A quadcopter's foam floats lie on its arms. Inside each float a flat strip, 7 mm wide, takes the load, and posts hold that strip at its height above the arms.

- From the arm's top face to the strip's underside: 20 mm.
- An M3 screw runs through strip, post and arm, and clamps them with about 300 N.
- The screw's hole is 3.2 mm wide in the strip, and 4.8 mm in the arm's top face.
- The post stands in a hole pierced through the foam, which should stay small to save buoyancy.
- The float's lift, about 1.5 N at each post, pulls on the screw.
- Fresh and salt water, -10 to 40 °C.
- Needed: 4,000 a year.

This is a plain compression sleeve, so I cut it from nylon rod: drill, chamfer and part off, with no tool to pay for. PA6 doesn't corrode in salt water and is lighter than a metal sleeve.

The length is the 20 mm asked for. The bore is 3.2 mm, which clears the M3 screw.

The outside diameter is 7 mm, as wide as the strip that rests on it, so the hole in the foam needs to be no larger. A 0.3 mm chamfer on both outer edges eases the post into the foam. It leaves an end face of 6.4 mm outside and 3.2 mm inside, or 24 mm². Under the strip, the screw's 300 N presses on it with 12 MPa. The lower end stands over the arm's 4.8 mm hole, so only 14 mm² bear there, with 21 MPa. Moist nylon yields at about 40 MPa, so it carries both. Some of the clamping will relax as it creeps, so the screw needs thread locker.

CAD program (CadQuery, mm):

```python
"""Float post."""

import cadquery as cq

M3_CLEAR = 3.2
POST_D, POST_H = 7, 20

r = POST_D / 2
post = (
    cq.Workplane("XZ")
    .polyline([
        (M3_CLEAR / 2, 0),
        (r - 0.3, 0),
        (r, 0.3),
        (r, POST_H - 0.3),
        (r - 0.3, POST_H),
        (M3_CLEAR / 2, POST_H),
    ])
    .close()
    .revolve(360, (0, 0), (0, 1))
)

result = post
```
